Wires in a bundle 5.6 mm thick run through a motor shaft that spins at 3,030 rpm, and this part keeps them off it while turning with the joint's output at up to 30 rpm. Measured from the output flange's outer face into the joint, it is held in a 27.5 mm bore from 0 to 4 mm, passes a 29 mm bore from 4.5 to 109.5 mm, carries a magnetic encoder ring (bore 26.41 mm, from 110.5 to 115 mm, held by an M2 set screw), and ends in a 25 × 32 × 4 mm ball bearing from 117.1 to 121.1 mm. It goes in from the flange's side, where 1.5 mm is free in front of the face, and the yearly need is 9,000.

The short seat can't aim the far end: 0.04 mm of play over 4 mm becomes more than 1 mm at the encoder ring. The far end therefore has a 24.99 mm journal for the ball bearing, just beyond the ring.

Because the tube enters from the flange's side, its diameters only step down: a 30 mm collar that stops on the flange, the 27.46 mm seat for adhesive, 27 mm through the motor shaft, 26.4 mm for the encoder ring, then the journal. The ring comes on from the far end and stops on the step at 110.5 mm. The 27 mm length leaves 1 mm all round to the spinning shaft.

The bore is 23 mm, so the wires can twist freely, and the wall is 2 mm, or 1 mm at the journal. A 1 mm chamfer at the mouth spares the insulation. Aluminium doesn't disturb the magnetic ring. The part is turned from tube and anodised.

The part in FreeCAD (millimetres):

```python
"""Large wire tube. z = 0 is on the axis of the joint's port; the output flange's outer face is at z = -74, and +z runs into the joint."""

import FreeCAD as App
import Part
from FreeCAD import Vector

SLIP = 0.04
BEARING_FIT = 0.01
SPIGOT_L = 6.5
TUBE_COLLAR = 1.2
GEAR_RECESS = 1
RING_FACE, BOARD_GAP, BOARD_T = 10.5, 14, 1.6  # above the bearing plate
RING_T = 1.5
TUBE_BEARING_W = 4
LOWER_POST = 18


class Module:
    """The sizes of one joint module. Its axis is z, with the output below and the cap above; its port looks along +x."""

    def __init__(self, out, rim_t, seal_w, plate_at, plate_t, tube_d, tube_bore, tube_journal):
        self.seal_w = seal_w
        self.tube_d, self.tube_bore, self.tube_journal = tube_d, tube_bore, tube_journal
        self.rim_top = rim_t - out
        self.gear_face = self.rim_top - GEAR_RECESS
        self.plate_top = plate_at + plate_t + LOWER_POST - BOARD_GAP
        self.ring_face = self.plate_top + RING_FACE
        self.ring_seat = tube_d - 0.6
        self.board_at = self.plate_top + BOARD_GAP
        self.board_top = self.board_at + BOARD_T
        self.spigot_end = -out - SPIGOT_L


LARGE = Module(
    out=67.5, rim_t=3,
    seal_w=4,
    plate_at=19.5, plate_t=4,
    tube_d=27, tube_bore=23, tube_journal=25)


def corners(profile):
    """The (radius, z) points of a closed profile of (diameter, z) or (diameter, z, chamfer)."""
    points, result = [Vector(p[0] / 2, 0, p[1]) for p in profile], []
    for k, point in enumerate(points):
        if len(profile[k]) > 2:
            result += [point + (other - point).normalize() * profile[k][2] for other in (points[k - 1], points[(k + 1) % len(points)])]
        else:
            result.append(point)
    return result


def section(profile):
    """The half section of a turned piece."""
    points = corners(profile)
    return Part.Face(Part.makePolygon(points + points[:1]))


def wire_tube_profile(j):
    seat, start, ring = j.tube_d + 0.5 - SLIP, j.spigot_end - TUBE_COLLAR, j.ring_face - RING_T
    floor, journal, end = j.gear_face - j.seal_w - 0.5, j.tube_journal - BEARING_FIT, j.board_top + TUBE_BEARING_W
    return [(j.tube_bore, start, 1), (j.tube_d + 3, start, 0.2), (j.tube_d + 3, j.spigot_end), (seat, j.spigot_end), (seat, floor - 0.7), (j.tube_d, floor),
            (j.tube_d, ring), (j.ring_seat, ring), (j.ring_seat, j.board_at), (journal, j.board_at + 1), (journal, end, 0.3), (j.tube_bore, end, 0.2)]


profile = wire_tube_profile(LARGE)

result = section(profile).revolve(Vector(0, 0, 0), Vector(0, 0, 1), 360)
Part.show(result)
```
